As a gantry travels along its bed, this bracket tows the moving end of a cable chain. It stands on a steel saddle with two M6 threads, 40 mm in from the saddle's edge and 26 mm apart in the direction of travel; the chain's top face lies 103.7 mm above the saddle and its middle 90 mm outside that edge, with M5 inserts 8 and 26 mm further along than the first M6 thread. A fixed trough lip lies in between, from 5 to 45 mm outside the edge and 96.5 mm above the saddle, and must not be touched; allow 30 N downward for chain and leads with shocks, in glass dust, and plan for 30 brackets a year.

The bracket has to climb over the trough's lip and come down on the saddle, so its section is a Z: foot, upright wall and top arm. Two bends in 3 mm DC01 sheet make it, with all holes laser-cut beforehand.

The wall stands 8 mm inside the saddle's edge, 13 mm from the lip. The arm's underside is level with the chain's top at 103.7 mm and passes 7 mm above the lip. The chain hangs below it on two M5 screws.

The piece is 50 mm wide. At the wall, 30 N with a lever of 98 mm gives 2,940 N mm. The section modulus is 50 x 3² / 6 = 75 mm³, so the stress is 39 MPa, which the sheet stands without a rib.

The foot reaches 48 mm inward, which leaves room for the M6 heads beside the bend.

The part in build123d (millimetres):

```python
"""Chain bracket. From the right saddle over the trough's lip to the chain; z = 0 is the saddle's top.
The saddle's edge is at x = -165, with the chain toward -x, and the first M6 thread is at y = 92."""

import math
from types import SimpleNamespace as Sizes
from build123d import *

PANEL_T = 1.2
TUBE = 100
SILL_Z = 160
SILL_H = 50
LEG_H = 445
SILL_TOP = SILL_Z + SILL_H
CROSS_Z = SILL_TOP + LEG_H + TUBE / 2
DECK_Z = CROSS_Z + TUBE / 2
GIRDER_Z = DECK_Z + TUBE / 2
TROUGH_X = (600, 690)
Y_CHAIN = Sizes(w=76, h=36, r=120, fixed=1760, moving=130, straight=1775, pitch=45)
CHAIN_X = sum(TROUGH_X) / 2
CHAIN_SCREWS = (12, 30)
GANTRY_X = -70
GANTRY_SPAN = 1940
Y_GUIDE = Sizes(size=25, w=23, h=22, screw=6, sink=9, length=3400, block=(48, 84, 40), under=5.5, holes=(35, 35), tap=6, tap_depth=8)
Y_SEAT = ((-20, 20), 14.5, 18, 15)
SADDLE_X = (-165, 75)
SADDLE_T = 19
SADDLE_Z = GIRDER_Z + TUBE / 2 + Y_SEAT[1] + Y_GUIDE.block[2]
Y_NUT_Y = 80
CHAIN_BRACKET_Y, CHAIN_BRACKET_T, CHAIN_BRACKET_SCREWS = (Y_NUT_Y, Y_CHAIN.moving), 3, [(-125, 92), (-125, 118)]
CLEAR = {3: 3.4, 4: 4.5, 5: 5.5, 6: 6.6, 8: 9, 10: 11, 12: 13.5, 16: 17.5, 20: 22}
WAYS = {"+X": (1, 0, 0), "-X": (-1, 0, 0), "+Y": (0, 1, 0), "-Y": (0, -1, 0), "+Z": (0, 0, 1), "-Z": (0, 0, -1)}
DOWN = (Align.CENTER, Align.CENTER, Align.MAX)
CUT = Mode.SUBTRACT


def frame(origin, z, x=None):
    """A place whose z axis, and x axis if given, point the named ways."""
    return Plane(origin, WAYS[x or ("+Y" if z[1] == "X" else "+X")], WAYS[z]).location


def on(way, level, points=((0, 0),)):
    """Places on the face that looks this way; the points give the two other coordinates, in x, y, z order."""
    k = "XYZ".index(way[1])
    return [frame((*p[:k], level, *p[k:]), way) for p in points]


def holes(places, d, depth):
    with Locations(places):
        Cylinder(d / 2, depth, align=DOWN, mode=CUT)


def sweep_along(section, axis, span, mode=Mode.ADD):
    """Extrudes a section, drawn in the two other coordinates, over a span of the axis."""
    plane = {"X": Plane.YZ.offset(span[0]), "Y": Plane.XZ.offset(-span[0]), "Z": Plane.XY.offset(span[0])}[axis]
    extrude(plane * section, amount=span[1] - span[0], dir=WAYS["+" + axis], mode=mode)


def folded(points, t, radii=None):
    """Section of a bent sheet: one face runs through the points, with the metal on its left."""
    p = [Vector(*q) for q in points]
    ways = [(b - a).normalized() for a, b in zip(p, p[1:])]
    left = [Vector(-w.Y, w.X) for w in ways]
    edges = [Edge.make_line(p[k], p[k] + left[k] * t) for k in (0, -1)]
    for side in (0, t):
        start = p[0] + left[0] * side
        for k in range(1, len(p) - 1):
            turn = math.atan2(ways[k - 1].cross(ways[k]).Z, ways[k - 1].dot(ways[k]))
            back = ((radii[k - 1] if radii else t) + t * (turn > 0)) * math.tan(abs(turn) / 2)
            a, b = p[k] - ways[k - 1] * back + left[k - 1] * side, p[k] + ways[k] * back + left[k] * side
            edges += [Edge.make_line(start, a), Edge.make_tangent_arc(a, ways[k - 1], b)]
            start = b
        edges.append(Edge.make_line(start, p[-1] + left[-1] * side))
    return Face(Wire(edges))


def girder_x(side):
    return GANTRY_X + side * GANTRY_SPAN / 2


Y_CHAIN_TOP = DECK_Z + PANEL_T + 2 * Y_CHAIN.r + Y_CHAIN.h

chain, rise, wall = CHAIN_X - girder_x(1), Y_CHAIN_TOP - SADDLE_Z - SADDLE_T, SADDLE_X[0] + 8
with BuildPart() as bracket:
    sweep_along(folded([(chain - 30, rise), (wall, rise), (wall, 0), (wall + 48, 0)], CHAIN_BRACKET_T), "Y", CHAIN_BRACKET_Y)
    holes(on("+Z", CHAIN_BRACKET_T, CHAIN_BRACKET_SCREWS), CLEAR[6], CHAIN_BRACKET_T)
    holes(on("+Z", rise + CHAIN_BRACKET_T, [(chain, Y_CHAIN.moving - y) for y in CHAIN_SCREWS]), CLEAR[5], CHAIN_BRACKET_T)

result = bracket.part
```
